An inductive switch has to see where a gripper's jaw stands. This small target sits on top of the jaw's pivot pin and turns with it through 22°. Origin at the centre of the pin's top face.

- Pin: 16 mm across, with an M4 thread. The screw has a lock washer of 7 mm.
- Switch: 8 mm across, lying flat, its axis 5 mm above the origin and 2.6 mm to one side of it. Its face is 26.1 mm from the pin's axis, and its range is 2 mm on magnetic steel.
- The switch's holder has its front 25.6 mm from the pin's axis, and slides on its screws by 1 mm either way along the switch to set the gap. The target must swing past without touching.
- The fitter sets the switching angle by hand, for open or closed.
- Dry workshop air, no coating to wear off.
- 600 a year.

The switch has its full range only on magnetic steel, and the target should not rust. Ferritic stainless 430 gives both without a coating.

The shape is an angle in 1.5 mm sheet, laser-cut and bent once, which needs no tool of its own at 600 a year. The upright leg is 8 mm wide, like the switch, and 10 mm high, so it ends 1 mm above the switch's face. Only the lowest 2 mm of that face look at the bend.

Its outer face lies 24.5 mm from the pin's axis. That leaves 1.6 to 1.8 mm to the switch. Its range of 2 mm is nominal, and only 81% of it, 1.6 mm, is assured for every switch. So the fitter must slide the holder 0.4 mm nearer, which makes the gap 1.2 to 1.4 mm. The leg's corners swing at a radius of 24.8 mm and pass the holder by 0.8 mm before that, and by 0.4 mm after it.

A plain 4.3 mm hole lets the flag be turned to any angle before the screw is tightened. The inner bend radius equals the sheet's thickness.

CAD program (OpenSCAD, mm):

```openscad
// Flag.

$fn = 96;

FLAG_T = 1.5;
FLAG_W = 8;
FLAG_TAIL = 5;
FLAG_REACH = 24.5;
FLAG_H = 10;
FLAG_R = 1.5;
FLAG_CLIP = 1.5;
FLAG_HOLE = 4.3;

eps = 0.01;

inner = [FLAG_REACH - FLAG_T, FLAG_T];

// Points of an arc about c, from angle a to angle b.
function arc(c, r, a, b, n = $fn / 4) =
    [for (i = [0:n]) let (t = a + (b - a) * i / n) c + r * [cos(t), sin(t)]];

module side() {
    bend = inner + [-FLAG_R, FLAG_R];
    polygon(concat(
        [[-FLAG_TAIL, 0]],
        arc(bend, FLAG_R + FLAG_T, -90, 0),
        [[FLAG_REACH, FLAG_H], [inner[0], FLAG_H]],
        arc(bend, FLAG_R, 0, -90),
        [[-FLAG_TAIL, FLAG_T]]
    ));
}

module clip() {
    translate([0, 0, -eps])
        linear_extrude(FLAG_T + 2 * eps)
            polygon([
                [-FLAG_TAIL - eps, FLAG_W / 2 - FLAG_CLIP - eps],
                [-FLAG_TAIL + FLAG_CLIP + eps, FLAG_W / 2 + eps],
                [-FLAG_TAIL - eps, FLAG_W / 2 + eps]
            ]);
}

module flag() {
    difference() {
        rotate([90, 0, 0])
            linear_extrude(FLAG_W, center = true)
                side();
        clip();
        mirror([0, 1, 0]) clip();
        translate([0, 0, -eps])
            cylinder(h = FLAG_T + 2 * eps, r = FLAG_HOLE / 2);
    }
}

flag();
```
